Pressed with a screwdriver, this part opens a spring clamp in a terminal block: it moves 3 mm against about 35 N, comes back with the spring and must not fall out. Take the middle of its visible top as origin and the shaft's axis, 10° from upright, as z: the shaft is 5.0 x 5.8 mm, with one long side bulging in by 0.8 mm at its middle, down to a ledge at -4.5, then narrows to about 2.6 x 5.5 at -9, and the spring waits at -11.6. On one short side the shaft's wall ends at about -8.2 and leaves a downward-facing shoulder, the top must lie level with the housing, and yearly demand is 500,000 in self-extinguishing material.

The ledge can end the stroke if a head stands above it. The head's underside is therefore at -1.5, exactly 3 mm higher. Below it a stem of 2.5 x 5.4 mm guides the button, and a finger 2.5 wide with a rounded nose reaches the spring at -11.6.

To keep the button in, a barb projects 0.5 mm from the stem at -8.2 and meets the shoulder. It sits on an arm 0.9 mm thick, freed by a slit 1 mm wide that runs up to the head. Snapping in bends the arm by about 0.43 mm over 6.7, a strain of 1.5 x 0.9 x 0.43 / 6.7² = 1.3 %, once. The slit's root is rounded, and a ramp under the barb leads it down the shaft.

Glass-filled PBT V0 is stiff enough for the narrow finger, and injection moulding forms barb and slit in one shot. The top is cut 10° aslant to lie level, with a screwdriver slot 1.1 wide and a round dimple.

The part in FreeCAD (millimetres):

```python
"""Push-button."""

import math

import FreeCAD as App
import Part
from FreeCAD import Vector

DRAFT = 0.5
LEAN = 10  # the shaft stands so far from upright, and the top is cut aslant by as much
PLAY = 0.1
REACH = 12  # openings are drawn this far out of the piece
HEAD_H, BUTTON_W, STEM_L = 1.5, 5.6, 9.2
HEAD = [(-2.05, -2.8, 0.2), (2.75, -2.8, 0.2), (1.95, -1.2, 1), (1.95, 1.2, 1), (2.75, 2.8, 0.2), (-2.05, 2.8, 0.2)]  # from above
STEM = [(-0.9, -2.7, 0.2), (1.6, -2.7, 0.2), (1.6, 2.7, 0.2), (-0.9, 2.7, 0.2)]  # from above
FINGER, FINGER_W = [(-0.75, -STEM_L), (1.5, -STEM_L), (1.5, -11.6, 0.55), (0.5, -11.6, 0.55)], 3.4
BARB_X, BARB_Z, BARB_W, BARB_H = 0.25, -8.2, 1.1, 0.5
BARB_ARM, BARB_SLIT = 0.9, 1  # a slit lets the barb spring in
TOOL_SLOT, DIMPLE_D = (1.1, 0.8), 2.1

X, Y, Z = Vector(1, 0, 0), Vector(0, 1, 0), Vector(0, 0, 1)


def outline(corners, origin=Vector(0, 0, 0), x_dir=X, y_dir=Y):
    """A closed wire through corners (x, y[, radius])."""
    points = [origin + x_dir * c[0] + y_dir * c[1] for c in corners]
    bends = []
    for i, corner in enumerate(corners):
        p, radius = points[i], sum(corner[2:])
        if not radius:
            bends.append((p, p, p))
            continue
        back = (points[i - 1] - p).normalize()
        ahead = (points[(i + 1) % len(points)] - p).normalize()
        half = back.getAngle(ahead) / 2
        length = radius / math.tan(half)
        middle = (back + ahead).normalize() * (radius / math.sin(half) - radius)
        bends.append((p + back * length, p + middle, p + ahead * length))

    edges = []
    for i, (start, middle, end) in enumerate(bends):
        if sum(corners[i][2:]):
            edges.append(Part.Arc(start, middle, end).toShape())
        edges.append(Part.makeLine(end, bends[(i + 1) % len(bends)][0]))
    return Part.Wire(edges)


# Head, with a leaning top
head = Part.Face(outline(HEAD, Z * -HEAD_H)).extrude(Z * (2 * HEAD_H))
above = Part.makeBox(REACH, REACH, REACH, Vector(-REACH / 2, -REACH / 2, 0))
above.rotate(Vector(0, 0, 0), Y, -LEAN)
head = head.cut(above)
top = max(head.Faces, key=lambda f: f.CenterOfMass.z)
button = head.makeFillet(0.15, top.Edges)

# Stem, narrowing downwards
inset = (STEM_L - HEAD_H) * math.tan(math.radians(DRAFT))
stem_end = [(x - math.copysign(inset, x), y - math.copysign(inset, y), r - inset) for x, y, r in STEM]
stem = Part.makeLoft([outline(STEM, Z * -HEAD_H), outline(stem_end, Z * -STEM_L)], True, True)

finger = Part.Face(outline(FINGER, Y * (-FINGER_W / 2), X, Z)).extrude(Y * FINGER_W)
button = button.fuse(stem).fuse(finger).removeSplitter()

# Slit behind the barb
y = STEM[0][1]
slit_y = y + BARB_ARM + BARB_SLIT / 2
low = (BARB_SLIT + PLAY) / 2
high = low - REACH * math.tan(math.radians(DRAFT))
slit = [
    (slit_y - low, -HEAD_H - REACH),
    (slit_y + low, -HEAD_H - REACH),
    (slit_y + high, -HEAD_H, 0.4),
    (slit_y - high, -HEAD_H, 0.4),
]
button = button.cut(Part.Face(outline(slit, X * -BUTTON_W, Y, Z)).extrude(X * (2 * BUTTON_W)))

barb = [(y + PLAY, BARB_Z), (y - BARB_H, BARB_Z), (y - BARB_H, BARB_Z - 0.15), (y + PLAY, -STEM_L)]
button = button.fuse(Part.Face(outline(barb, X * BARB_X, Y, Z)).extrude(X * BARB_W)).removeSplitter()

# Tool slot and dimple in the top
tool_slot = Part.makeBox(
    TOOL_SLOT[0], BUTTON_W, 2 * TOOL_SLOT[1], Vector(-TOOL_SLOT[0] / 2, -BUTTON_W / 2, -TOOL_SLOT[1])
)
dimple = Part.makeCone(DIMPLE_D / 2 - 0.45, DIMPLE_D / 2 + 0.45, 2 * TOOL_SLOT[1], Z * -TOOL_SLOT[1])
button = button.cut(tool_slot).cut(dimple)

result = button.removeSplitter()
Part.show(result)
```
